- Rolls 48 mm up and down in a valve's 57 x 17 mm cavity and presses the gate forward. Datum: port axis when shut, cavity's middle plane.
- Gate links: 3 mm pins 10.7 mm above and 14.3 mm below, 5.3 mm behind the plane. Links span 18.2 mm; ends 5.5 mm wide.
- The gate folds back to 2.85 mm in front of the plane. Its rib, 14 mm wide, then reaches 3.5 mm behind the plane and 21.7 mm below the carriage's middle.
- Drive link: 3 mm thick, 7 mm wide, centred on the plane; 4 mm pin 20 mm above, with a 7 mm clip behind. It leans 23° and 47°.
- Wheels: four, 16.8 mm, at heights ±9; pins have 3.03 mm shanks, pressed in, and stand out 3.2 mm sideways.
- Side rollers: four, 10 mm, on the same pins, at ±23.4 across, ±22.5 high.
- A 4 mm post rises on the plane to 19.1 mm below.
- Loads: 540 N backward, 144 N up, 84 N sideways.
- Ultra-high vacuum, 200 °C, no grease; 400 a year.

The gate pushes on the middle of the carriage, but the wheels stand at its edges, so the load must cross the opening for the gate links. I mill the carriage from one 304L block, 53 x 52 x 10.8 mm, with the holes for each cross pin in line.

The window is 18.4 mm wide. Between it and the drive link's pocket I leave a rib 1.5 mm high and the full 10.8 mm deep. The web above it is 10 mm high but only 4.1 mm thick at its middle. Taken alone, the rib is 1.5 × 10.8³ / (10 × 4.1³) = 2.7 times as stiff there.

The window's corners are R1.3, because R3 would touch the links' ends. A channel below, cut to 4 mm behind the plane, lets the stop post in and clears the folded gate's rib by 0.5 mm.

The sides narrow to 49.5 mm at the wheels, so the pin heads clear the cavity by 0.55 mm. Outside the 28 mm spine the block is 5.6 mm thick, with the side rollers behind. Pin holes go right through, so no gas is trapped.

The model, in build123d:

```python
"""Carriage. Its front face is z = 0, 2.85 mm in front of the cavity's middle plane; z points forward, y is up, and the port's axis is x = y = 0.
Names that end in _Y are measured backward from the middle plane."""

from math import cos, radians, sin
from build123d import *

FLOAT = 0.1  # between links and wheels that lie side by side
CASE_W = 62
CASE_T = 22
CAVITY_T = 17
WALL = (CASE_T - CAVITY_T) / 2
CAVITY_W = CASE_W - 2 * WALL
SEAT_Y = -CAVITY_T / 2
GATE_T = 3.8
GATE_GAP = 0.05
LIFT = 1.8
GATE_Y = SEAT_Y + GATE_GAP
RIB_OUT = 7
SMALL_PIN = 3
GATE_PIN_Y = -1
GATE_PINS = (9, -16)
GATE_LINK = 6.5
GATE_LINK_ANGLE = 15
LINK_T = 2
LINK_PIN_Y = GATE_PIN_Y + GATE_LINK * cos(radians(GATE_LINK_ANGLE))
LINK_PINS = [z + GATE_LINK * sin(radians(GATE_LINK_ANGLE)) for z in GATE_PINS]
CARRIAGE_W, CARRIAGE_H, CARRIAGE_T, CARRIAGE_R, WAIST_W, WAIST_H, SPINE_W, WING_T = 53, 52, 10.8, 3, 49.5, 36, 28, 5.6
CARRIAGE_Y = GATE_Y + GATE_T + LIFT
WINDOW_W, WINDOW_ENDS, WINDOW_R, CHANNEL_Y, HITCH_Z = 2 * (RIB_OUT + LINK_T + 2 * FLOAT), (-21.5, 14.5), 1.3, 4, 20
WHEEL_D = 16.8
WHEEL_Z = 9
WHEEL_Y = (CAVITY_T - WHEEL_D) / 2
SIDE_ROLLER_D, SIDE_ROLLER_Z = 10, 22.5  # these take the drive link's side thrust to the narrow walls
SIDE_ROLLERS = [(side * ((CAVITY_W - SIDE_ROLLER_D) / 2 - FLOAT), z) for side in (-1, 1) for z in (-SIDE_ROLLER_Z, SIDE_ROLLER_Z)]
PIN = 4
MID_LINK_T = 3
STACK = MID_LINK_T + 2 * (LINK_T + FLOAT)
HITCH_POCKET_W, HITCH_POCKET_H, HITCH_RELIEF_W = 25, 10, 10
DOWN = (Align.CENTER, Align.CENTER, Align.MAX)


def rounded(width, depth, radius, at=(0, 0)):
    with BuildSketch() as outline:
        with Locations(at):
            RectangleRounded(width, depth, radius)
    return outline.sketch


def span_outline(width, ends, radius):
    return rounded(width, ends[1] - ends[0], radius, (0, sum(ends) / 2))


def carriage_outline():
    return rounded(CARRIAGE_W, CARRIAGE_H, CARRIAGE_R)


def hitch_pocket(width):
    return rounded(width, 2 * HITCH_POCKET_H, CARRIAGE_R, (0, CARRIAGE_H / 2))


CHANNEL_DEPTH = CHANNEL_Y - CARRIAGE_Y
HITCH_DEPTH = MID_LINK_T / 2 + FLOAT - CARRIAGE_Y
RELIEF_DEPTH = CARRIAGE_Y + CARRIAGE_T + MID_LINK_T / 2 - STACK

with BuildPart() as carriage:
    extrude(carriage_outline(), -CARRIAGE_T)
    with GridLocations(CARRIAGE_W, 0, 2, 1):
        Box(CARRIAGE_W - WAIST_W, WAIST_H, CARRIAGE_T, align=DOWN, mode=Mode.SUBTRACT)  # for the wheels
        with Locations((0, 0, -WING_T)):
            Box(CARRIAGE_W - SPINE_W, CARRIAGE_H, CARRIAGE_T, align=DOWN, mode=Mode.SUBTRACT)  # for the side rollers
    extrude(span_outline(WINDOW_W, WINDOW_ENDS, WINDOW_R), -CARRIAGE_T, mode=Mode.SUBTRACT)
    Box(WINDOW_W, CARRIAGE_H / 2, CHANNEL_DEPTH, align=(Align.CENTER, Align.MAX, Align.MAX), mode=Mode.SUBTRACT)  # passes the stop post and the folded gate's rib
    extrude(hitch_pocket(HITCH_POCKET_W), -HITCH_DEPTH, mode=Mode.SUBTRACT)  # the drive link swings here
    extrude(Pos(Z=-CARRIAGE_T) * hitch_pocket(HITCH_RELIEF_W), RELIEF_DEPTH, mode=Mode.SUBTRACT)  # for the E-ring
    with Locations((0, HITCH_Z)):
        Hole(PIN / 2)
    with Locations(*[Location((0, y, CARRIAGE_Y - LINK_PIN_Y), (0, 90, 0)) for y in LINK_PINS],
                   *[Location((0, y, CARRIAGE_Y - WHEEL_Y), (0, 90, 0)) for y in (-WHEEL_Z, WHEEL_Z)], *SIDE_ROLLERS):
        Hole(SMALL_PIN / 2)  # all through, so that no gas is trapped

result = carriage.part
```
